Design the bearing housing for the sprocket shaft of a tracked carrier, so that the track's pull doesn't reach the worm reducer. All distances run along the shaft from the reducer's output face. The reducer has a pilot of 180 mm, 3.5 mm high, and eight M12 threads on a 215 mm circle. A 12 mm frame plate, which can be cut to suit, stands from 20 to 32 mm.

The shaft runs in two sealed bearings, 55 × 100 × 21 mm. The sprocket's middle is at 202 mm, and the flange of its hub begins at 169.5 mm. The track pulls with 10 kN steadily and 16 kN at peak. Shaft and reducer must stay in line even if the plate is not flat. The place is wet and gritty; 120 housings are needed a year.

The outer bearing belongs near the sprocket, but its circlip and the hub's flange need room beyond it, so the seats start at 59 and 129 mm. That leaves 62.5 mm of overhang on a 70 mm spacing, and a 16 kN peak puts about 30 kN on the outer bearing.

A 20 mm flange of 245 mm diameter lies between plate and reducer, and the reducer's eight bolts clamp all three. Its 4 mm recess takes the reducer's pilot directly, so alignment doesn't depend on the plate. A 130 mm register passes through the plate.

Turned from bar, this shape would need about 59 kg of steel for a part of some 9 kg. I cast it in ductile iron, flange up, with the outside tapering from 124 to 118 mm as draft. Stress at the inner seat is only about 22 MPa. Register, both seats and the circlip groove are turned in one set-up, and the recess is then cut true to the register.

The part in build123d (millimetres):

```python
"""Drive tube. A cast housing for both bearings of the main shaft. Its recess takes the reducer's pilot, so that the two are in line whatever the drive plate does;
the reducer's bolts clamp its flange to the inside of that plate."""

from math import cos, dist, radians, sin
from types import SimpleNamespace as Sizes
from build123d import *

BEARINGS = {"6204": (20, 47, 14), "6205": (25, 52, 15), "6207": (35, 72, 17), "6009": (45, 75, 16), "6010": (50, 80, 16), "6211": (55, 100, 21)}  # ISO 15, sealed
FLOAT = 0.2
MAIN_REDUCER = Sizes(size=130, ratio=40, width=150, faces=162, shell=260, nose=128, back=135, face=180, flange=150, bore=45, key=(14, 9, 140), quill=70, quill_l=170, boss=245, pilot=180,
                     circle=215, screw=12, feet=None, spigot=130, motor_circle=165, motor_screw=10, input=28, motor_d=130, motor_l=(100, 220, 80), motor_flange=14)
SPIGOT_L = 4
DRIVE = Sizes(mount_t=20, register=130, steps=(35, 43), cone=(124, 118), tube_l=159, bore=92, seats=(59, 129), collar=66, seat=50, hub_l=112, flange=150, flange_t=20, washer=(70, 8))  # along the shaft, from the reducer's face
CLEAR = {3: 3.4, 4: 4.5, 6: 6.6, 8: 9, 10: 11, 12: 13.5, 16: 17.5, 20: 20.5}


def polar(r, angle, centre=(0, 0)):
    return (centre[0] + r * cos(radians(angle)), centre[1] + r * sin(radians(angle)))


def ring_of(circle, count):
    """Points on a bolt circle, half a step off the X axis."""
    return [polar(circle / 2, (k + 0.5) * 360 / count) for k in range(count)]


def stepped(outside, inside=(), edge=0.5):
    """Half section of a turned piece. Rows, from z = 0 up, are (diameter, length) or (diameter, next diameter, length); every outer corner gets a lead-in."""
    def trace(rows):
        points, z = [], 0
        for row in rows:
            points += [(row[0] / 2, z), (row[-2] / 2, z + row[-1])]
            z += row[-1]
        return points

    skin = trace(outside)
    loop = skin + (trace(inside) or [(0, 0), (0, skin[-1][1])])[::-1]
    loop = [Vector(p) for k, p in enumerate(loop) if dist(p, loop[k - 1]) > 1e-6]
    points = []
    for before, here, after in zip(loop[-1:] + loop, loop, loop[1:] + loop[:1]):
        a, b = here - before, after - here
        size = min(edge, 0.4 * a.length, 0.4 * b.length)
        convex = a.normalized().cross(b.normalized()).Z > 0.99 and here.X > 0 and size > 0.25
        points += [here - a.normalized() * size, here + b.normalized() * size] if convex else [here]
    with BuildSketch(Plane.XZ, mode=Mode.PRIVATE) as section:
        Polygon(*[(p.X, p.Y) for p in points], align=None)
    return section.sketch


DRIVE_BEARING = BEARINGS["6211"]
DRIVE_HUB_Z = DRIVE.seats[1] + DRIVE_BEARING[2]
DRIVE_CLIP = Sizes(groove=103.5, slot=3.15, t=3, inside=88)  # DIN 472 100 x 3
DRIVE_CLIP_Z = DRIVE_HUB_Z + FLOAT

seat, (register_end, cone_start) = DRIVE_BEARING[1], DRIVE.steps
inside = [(MAIN_REDUCER.pilot + 2, MAIN_REDUCER.pilot, 1), (MAIN_REDUCER.pilot, SPIGOT_L - 1), (DRIVE.bore, DRIVE.seats[0] - SPIGOT_L), (seat, DRIVE_CLIP_Z - DRIVE.seats[0]),
          (DRIVE_CLIP.groove, DRIVE_CLIP.slot), (seat, DRIVE.tube_l - DRIVE_CLIP_Z - DRIVE_CLIP.slot - 1), (seat, seat + 2, 1)]
outside = [(MAIN_REDUCER.boss - 2, MAIN_REDUCER.boss, 1), (MAIN_REDUCER.boss, DRIVE.mount_t - 2), (MAIN_REDUCER.boss, MAIN_REDUCER.boss - 2, 1), (DRIVE.register, register_end - DRIVE.mount_t),
           (DRIVE.register, DRIVE.cone[0], cone_start - register_end), (*DRIVE.cone, DRIVE.tube_l - cone_start)]
with BuildPart() as tube:
    revolve(stepped(outside, inside, 0), Axis.Z)
    with Locations(*ring_of(MAIN_REDUCER.circle, 8)):
        Hole(CLEAR[MAIN_REDUCER.screw] / 2)

result = tube.part
```
